Each end of a servo motor's magnet rotor needs a plane where balancing putty can be added. One such part sits at each end, 6,000 a year.

- It is pressed on a 32.04 mm shaft seat and bonded against the end of the core, which is 49 mm across with magnets out to 57 mm.
- A 3.2 mm hole runs through the core, 20 mm from the axis and opposite its key.
- At the front it fills the 4 mm between the core and a shaft collar.
- The rotor is later pushed through a stator bore of 58.6 mm.
- With putty of 2 g/cm³, each end must allow a correction of 15 g mm in any direction.
- The putty must stay put at 5000 rpm.
- The part must not short-circuit the magnets' field at their ends.

Steel against the magnets' ends would carry their field across, so the ring is aluminium, 6061-T6, turned from tube and drilled.

It is 4 mm thick, as the collar demands, and 56 mm across, which clears the stator bore by 1.3 mm all round. The 32 mm bore presses on the seat by 0.04 mm. Heat eases that fit, since aluminium grows more than steel, hence the bond.

Twelve 6 mm holes lie on a 46 mm circle. The core and the magnets close their inner ends, so they become pockets, and their outer walls hold the putty against the spin. One pocket can lap up to 1.6 mm over the hole through the core; putty that enters there is held by that hole's own wall, and shows in the next balancing run. One full hole takes 113 mm³, or 0.23 g at 23 mm, which is 5.2 g mm. Six neighbouring holes together give 20 g mm, above the 15 asked. The 2 mm of metal outside the holes carries almost no load.

The model, in CadQuery:

```python
"""Balance ring."""

import cadquery as cq

LEAD_IN = 0.5
CORE_BORE = 32
BALANCE_D, BALANCE_T, BALANCE_HOLES, BALANCE_HOLE_D, BALANCE_PCD = 56, 4, 12, 6, 46  # the rotor is trimmed to ISO 21940 G2.5 with half an output key


def chamfered_ring(inside, outside, length, edge=LEAD_IN):
    return (
        cq.Workplane("XY")
        .circle(outside / 2)
        .circle(inside / 2)
        .extrude(length)
        .faces("|Z")
        .edges()
        .chamfer(edge)
    )


ring = chamfered_ring(CORE_BORE, BALANCE_D, BALANCE_T)
holes = (
    cq.Workplane("XY")
    .polarArray(BALANCE_PCD / 2, 0, 360, BALANCE_HOLES)
    .circle(BALANCE_HOLE_D / 2)
    .extrude(BALANCE_T)
)

result = ring.cut(holes)  # for balancing putty
```
